Top cover for a drone's tail electronics. Datum: the rear frame's top front edge, on the centreline; x rearward, z up.

- Frame top falls 1.2 degrees rearward to x = 73; M4 threads at x = 60, y = ±60.
- A tub meets the cover at z = -26; its half width is 194 mm at x = 138 and 184 at x = 173.
- A rear hatch meets it at x = 173. Its tongues, topped at z = -4, take tapping screws at x = 164, y = ±122.
- The battery connector stands up through the cover: 137 mm wide, back to x = 41.
- The battery's shelf, 124 mm wide, comes down to z = 9 at x = 35. Its thumb latch is just behind and needs finger room.
- Two 54 mm antennas at x = 61, y = ±158, on a face at z = 20: a cable hole and two M3 screws 28 mm apart along x.
- Spray, sun, hosing.
- 40,000 a year.

One cover must be high enough at its sides for the antennas and low in the middle for the battery. So the top lies at z = 20, with a trough down the centre, 152 mm wide at its floor and about 12 mm deep at the latch. Fingers reach the latch there. A 140 mm wide opening lets the connector through.

The skirt steps: it stops 3 mm above the frame's front edge, and behind the frame it drops to the tub's rim. Two posts in the trough stand on the frame and sink the M4 heads. Near the rear edge, two small recesses take the hatch's screws.

PC-ABS, 2.2 mm thick with 9 mm rounded edges, suits a large cover that gets knocked. It must be a UV-stabilised grade, since plain PC-ABS turns brittle in the sun. The flanks lean 5 degrees and every hole points up, so a plain two-part mould forms the whole piece and nothing is drilled afterwards.

The part in build123d (millimetres):

```python
"""Tail hood. Here x runs forward, and the brief's datum lies at x = -262, z = 42. An end is 1 at the nose and -1 at the tail."""

from math import radians, tan
from build123d import *

ADD = Mode.ADD
CUT = Mode.SUBTRACT
X = Vector(1, 0, 0)
Z = Vector(0, 0, 1)
HERE, FLIP, BOTH = Location(), Rot(180, 0, 0), (1, -1)


def spot(frame, *xyz):
    """A point of a frame, in the coordinates that the frame stands in."""
    return (frame * Pos(*xyz)).position


def heading(frame, way):
    return spot(frame, *way) - frame.position


def across(v, side=-1):
    """A point or direction of the left side, on the side given."""
    v = Vector(v)
    return Vector(v.X, side * v.Y, v.Z)


def pairs(*spots):
    return [(a, side * b) for a, b in spots for side in BOTH]


FRAME_RIM = 262
FRAME_TOP = 42
FRAME_BOTTOM = -52
FRAME_DRAFT = 1.2
FRAME_RIB_Y = 60
COVER_WALL = 2.2
COVER_EDGE = 9
SEAM = {1: 455, -1: 435}
HOOD_RIM = {1: 46, -1: 16}
HOOD_TOP = {1: 88, -1: 62}
TAIL_WELL = 49
HOOD_SCREWS = {1: pairs((273, FRAME_RIB_Y), (322, FRAME_RIB_Y)), -1: pairs((-322, FRAME_RIB_Y))}
TONGUE_Y = (122, 100)
TONGUE_REACH = 9
ANTENNA_AT = (-323, 158)
CONNECTOR_X = -281


def frame_face(end, up):
    """On an end frame's drafted top (1) or bottom (-1), at its rim: z out of the face."""
    return Pos(end * FRAME_RIM, 0, FRAME_TOP if up > 0 else FRAME_BOTTOM) * Rot(0, end * up * FRAME_DRAFT, 0) * (HERE if up > 0 else FLIP)


def outline(*corners):
    """A sketch through corners (x, y) or (x, y, radius)."""
    with BuildSketch() as sketch:
        area = sum(a[0] * b[1] - a[1] * b[0] for a, b in zip(corners, corners[1:] + corners[:1]))
        Polygon(*[c[:2] for c in corners[::1 if area > 0 else -1]], align=None)
        for x, y, radius in (c for c in corners if len(c) > 2 and c[2]):
            fillet(sketch.vertices().sort_by_distance((x, y, 0))[0], radius)
    return sketch.face()


def oblong(x0, x1, y0, y1, radius=0):
    return outline((x0, y0, radius), (x1, y0, radius), (x1, y1, radius), (x0, y1, radius))


def disc(d, x=0, y=0):
    with BuildSketch() as sketch, Locations((x, y)):
        Circle(d / 2)
    return sketch.face()


def lift(point, axis, level):
    """A sketch point at a level along an axis. Sketches read (y, z) along x, (x, z) along y and (x, y) along z."""
    a, b = point
    return Vector({"x": (level, a, b), "y": (a, level, b), "z": (a, b, level)}[axis])


def prism(sketch, start, stop, taper=0, axis="z"):
    """A sketch extruded from start to stop, narrowing by its draft as it goes."""
    plane = {"x": Plane.YZ.offset(start), "y": Plane.XZ.offset(-start), "z": Plane.XY.offset(start)}[axis]
    way = lift((0, 0), axis, stop - start)
    solid = Solid.extrude(plane.location * sketch, way)
    if taper:
        sides = [f for f in solid.faces() if abs(f.normal_at().dot(way.normalized())) < 0.01]
        solid = solid.draft(sides, Plane(plane.origin, z_dir=way), taper)
    return solid


def pad(sketch, start, stop, taper=0, axis="z", mode=ADD, at=(HERE,)):
    solid = prism(sketch, start, stop, taper, axis)
    add([place * solid for place in at], mode=mode)


def pegs(d, start, stop, spots=((0, 0),), taper=0, axis="z", mode=ADD):
    """Round bosses, or cored holes, of diameter d at their start."""
    pad(disc(d), start, stop, taper, axis, mode, [Pos(lift(s, axis, 0)) for s in spots])


def walls(points, axis, lean=0, level=0):
    """Facets (point, outward normal) along an anticlockwise line of a sketch, leaning in toward +axis."""
    return [(lift(a, axis, level), lift((b[1] - a[1], a[0] - b[0]), axis, 0).normalized() + lift((0, 0), axis, tan(radians(lean)))) for a, b in zip(points, points[1:])]


def facet(frame):
    return frame.position, heading(frame, Z)


def twinned(facets):
    return [(across(point, side), across(normal, side)) for point, normal in facets for side in BOTH]


def block(facets, edge=0, inset=0):
    """The convex body inside some facets, with its edges rounded; with inset, the room inside a wall of that thickness."""
    solid = Solid.make_box(3000, 3000, 3000, Plane((-1500, -1500, -1500)))
    for point, normal in facets:
        normal = Vector(normal).normalized()
        solid = solid.split(Plane(Vector(point) - normal * (edge or inset), z_dir=normal), Keep.BOTTOM)
    return solid.offset_3d([], edge - inset) if edge else solid


def trim(point, normal):
    """Takes off all that lies beyond a plane."""
    add(block([(point, -Vector(normal))]), mode=CUT)


def slope(a, b, c):
    """The facet through three points of the left side, facing outward."""
    a, b, c = Vector(a), Vector(b), Vector(c)
    normal = (b - a).cross(c - a).normalized()
    return a, normal if normal.Y > 0 else -normal


def hood_facets(end):
    top = HOOD_TOP[end]
    if end > 0:
        flanks = walls([(455, 157), (300, 201), (190, 201)], "z", 5, 46)
        return [(Z * top, Z), *twinned([*flanks, slope((190, 200, 54), (300, 200, 54), (300, 166, top)), slope((455, 155, 68), (455, 139, top), (300, 178, top))])]
    flanks = walls([(-262, 160), (-296, 192), (-400, 194), (-435, 184)], "z", 5, 16)
    return [*walls([(-262, top), (-352, top), (-435, 40)], "y"), *twinned([*flanks, slope((-345, 190, 58), (-435, 182, 20), (-435, 160, 40))])]


def hood_level(end, x):
    """Height of the hood's top, clear of its shoulders."""
    return min(p.Z - n.X * (x - p.X) / n.Z for p, n in hood_facets(end) if abs(n.Y) < 1e-6)


def tongue_spots(end, up):
    """Places of the screws into an end cover's tongues, above (1) or below (-1). The nose has none above."""
    return [] if end > 0 and up > 0 else pairs((end * (SEAM[end] - TONGUE_REACH), TONGUE_Y[up < 0]))


def hood_wells(end, top):
    """Screw wells that stand on the end frame."""
    wells = [prism(disc(15, *s), top - 1, FRAME_TOP - 3, 1) for s in HOOD_SCREWS[end]]
    add([well - block([facet(frame_face(end, 1))]) for well in wells])
    pegs(11, top + 3, FRAME_TOP + 2, HOOD_SCREWS[end], 1, mode=CUT)
    pegs(4.5, FRAME_TOP + 3, FRAME_TOP - 3, HOOD_SCREWS[end], mode=CUT)


facets = [*hood_facets(-1), (-Z * 20, -Z), (-X * 470, -X), ((-FRAME_RIM - 1, 0, 46), (1, 0, 0.3))]
well = [*walls([(-440, 41), (-322, TAIL_WELL)], "y"), (Z * 120, Z), (-X * 230, X), (-X * 470, -X), *twinned([((-300, 76, TAIL_WELL), (-0.05, 1, -0.9))])]
with BuildPart() as hood:
    add(block(facets, COVER_EDGE) - block(well, 4))
    add(block(facets, COVER_EDGE, COVER_WALL) - block(well, 4, -COVER_WALL), mode=CUT)
    pad(outline((-200, -40), (-200, 45), (-338, 45), (-352, HOOD_RIM[-1]), (-520, HOOD_RIM[-1]), (-520, -40)), -220, 220, axis="y", mode=CUT)
    trim(-X * SEAM[-1], -X)
    pad(oblong(CONNECTOR_X - 23, -230, -70, 70, 8), 30, 70, -1, mode=CUT)
    hood_wells(-1, TAIL_WELL)
    spots = tongue_spots(-1, 1)
    level = hood_level(-1, spots[0][0])
    pegs(8, level - 1.2, level - 4.5, spots, 2)
    pegs(6.4, level - 0.9, level + 3, spots, -2, mode=CUT)
    pegs(3.2, level, level - 6, spots, mode=CUT)
    for x, y in pairs(ANTENNA_AT):
        pegs(8, 55, 65, [(x, y)], mode=CUT)
        pegs(3.3, 55, 65, [(x - 14, y), (x + 14, y)], mode=CUT)

result = hood.part
```
